- The straining surface over the rear half of a pool cleaner's filter. It must stop grains over 0.2 mm and let water rise through it. The whole filter passes 3,500 L/h.
- It lies flush in a flat plastic top that falls 4° to the rear.
- Datum: rear edge of the top's flat ridge, at its middle; x sideways, y rearward in plan.
- Two mirrored windows to cover. Corners of the right one: (56, 2.5), (80, 2.5), (80, 84), (66, 103), (4, 109), (4, 51), (30, 51), (43, 39), (43, 19), (56, 19).
- The top ends at x = ±85 and, in the middle, at y = 116.
- An air hole of 2.5 mm at (0, 76) must stay open.
- Rinsed often under a tap.
- One per robot, 100,000 a year.

Woven nylon with 180 µm openings stops the 0.2 mm grains and stands rinsing. The cloth is 0.3 thick and die-cut flat.

One piece covers both windows, so there is one blank to lay in the mould before the ABS frame is moulded on to it. The outline runs 2.5 to 3 mm outside the windows' long edges, which gives the plastic a border to hold. It stays inside the top's own edge, at x = ±83 against 85.

The slope makes the blank slightly longer than its plan: 112 / cos 4° = 112.3 mm. The outer corners are rounded to 2, so they don't lift or fray.

Wet cloth holds air back, so the air hole must not be covered. The mesh has a 4 mm hole there, 0.75 clear of the air hole all round, and the plastic between them seals the edge of the cloth.

The model, in build123d:

```python
"""Rear mesh, lying flat. The datum is at (0, 0, MESH_T), on the cloth's upper face, and y runs down the slope.

The plan's y values below count from a line 6 mm behind the datum, so they are 6 less than the brief's; on_slope puts that right.
"""

import math
from build123d import *

RIDGE_Y = (-11, -6)
FILTER_SLOPES = (6.5, -4)
MESH_T = 0.3
REAR_MESH = [(83, RIDGE_Y[1]), (83, 79), (68, 100), (0, 106), (0, 42.5), (29, 42.5), (40.5, 31), (40.5, 10.5), (53.5, 10.5), (53.5, RIDGE_Y[1])]
AIR_D = 2.5
AIR_REAR_Y = 70
CUT = Mode.SUBTRACT


def on_slope(corners, end):
    """Corners of the plan, measured along that slope."""
    return [(x, (y - RIDGE_Y[end]) / math.cos(math.radians(FILTER_SLOPES[end]))) for x, y in corners]


with BuildPart() as mesh:
    with BuildSketch():
        Polygon(*on_slope(REAR_MESH, 1), align=None)
        mirror(about=Plane.YZ)
        fillet([v for v in vertices() if abs(v.X) > 1], 2)
        with Locations(*on_slope([(0, AIR_REAR_Y)], 1)):
            Circle(AIR_D / 2 + 0.75, mode=CUT)
    extrude(amount=MESH_T)

result = mesh.part
```
